Design the hollow pivot on which a pad beam hangs and turns endlessly under a vacuum lifter's head. It carries 450 N downwards and passes the pads' air at 50 kPa of vacuum.

z = 0 is the beam's top face, up positive. The beam has a 24 mm air hole with an O-ring seat of 30 mm round it, and four 5.5 mm holes on a 44 circle for M5 screws from below.

Above, in the head: a bearing 25 × 52 × 20.6 from z = 12 to 32.6, then a free space 44 wide up to z = 36, then a plain 25 mm bore. This must be sealed with a 21.5 × 2 O-ring. It opens into a cross gallery, so stay below z = 50. A fixed plate with a 44 hole starts at z = 9, and its screw heads hang to z = 5, beyond 33 mm radius. Number needed: 60 a year.

Bearing seat and seal must run true to each other, so the spindle is turned with both in one chucking. Free-cutting 303 stainless gives a smooth seat and doesn't rust in room air.

A flange of 56 × 8 covers the beam's O-ring and stays 1 mm under the fixed plate. It is tapped M5 for the four screws, and a 23.9 pilot centres it in the air hole. A 30 mm collar rises through the plate to z = 12 and carries the bearing's inner ring.

The load hangs on a circlip above the bearing. Its groove is 23.9 across, and bears 450 N on 42 mm², or 11 MPa.

Above the clip the journal drops to 24.9, to turn freely in the 25 bore. The O-ring's groove, 21.6 across at z = 39.5, squeezes the ring by 0.3 mm. It lies outside the load's path, so the 1.3 mm of wall over the 19 mm air bore is enough. The top is at z = 44.

The model, in OpenSCAD:

```openscad
// Swivel spindle.

$fn = 96;
eps = 0.01;

SPINDLE_D = 25;
SPINDLE_BORE = 19;
SPINDLE_FLANGE_D = 56;
SPINDLE_FLANGE_T = 8;
SPINDLE_PCD = 44;
SPINDLE_L = 44;
CLIP_GROOVE = [23.9, 1.3];  // for circlip DIN 471
RING_GROOVE = [21.6, 2.7];  // for O-ring
SWIVEL_SEAT = [52, 20.6];   // bearing 3205, whose two rows of balls also take tilt: width, and height from the bearing's underside
SWIVEL_RELIEF = [44, 24];   // the free space above it: width, and height from the bearing's underside
BEAM_INLET_D = 24;

SPINDLE_STEP = 12;
SPINDLE_RING_Z = SPINDLE_STEP + SWIVEL_RELIEF[1] + 3.5;

clip = SPINDLE_STEP + SWIVEL_SEAT[1];
ring = SPINDLE_RING_Z;
journal = SPINDLE_D - 0.1;
clip_d = CLIP_GROOVE[0];
clip_w = CLIP_GROOVE[1];
ring_d = RING_GROOVE[0];
ring_w = RING_GROOVE[1];
pilot = BEAM_INLET_D - 0.1;

// A round piece, from (diameter, z) pairs of half its section.
module turned(points) {
    rotate_extrude()
        polygon([for (p = points) [p[0] / 2, p[1]]]);
}

// Places evenly spaced on a circle.
module ring_of(diameter, count, start = 0) {
    for (k = [0 : count - 1])
        rotate([0, 0, start + 360 * k / count])
            translate([diameter / 2, 0, 0])
                children();
}

difference() {
    turned([
        [SPINDLE_BORE, -4],
        [pilot - 1, -4],
        [pilot, -3.5],
        [pilot, 0],
        [SPINDLE_FLANGE_D, 0],
        [SPINDLE_FLANGE_D, SPINDLE_FLANGE_T],
        [30, SPINDLE_FLANGE_T],
        [30, SPINDLE_STEP],
        [SPINDLE_D, SPINDLE_STEP],
        [SPINDLE_D, clip],
        [clip_d, clip],
        [clip_d, clip + clip_w],
        [SPINDLE_D, clip + clip_w],
        [SPINDLE_D, clip + 1.8],
        [journal, clip + 2.8],
        [journal, ring - ring_w / 2],
        [ring_d, ring - ring_w / 2],
        [ring_d, ring + ring_w / 2],
        [journal, ring + ring_w / 2],
        [journal, SPINDLE_L - 0.5],
        [journal - 1, SPINDLE_L],
        [SPINDLE_BORE, SPINDLE_L]
    ]);

    ring_of(SPINDLE_PCD, 4, 45)
        translate([0, 0, -eps])
            cylinder(d = 5, h = SPINDLE_FLANGE_T + 2 * eps);
}
```
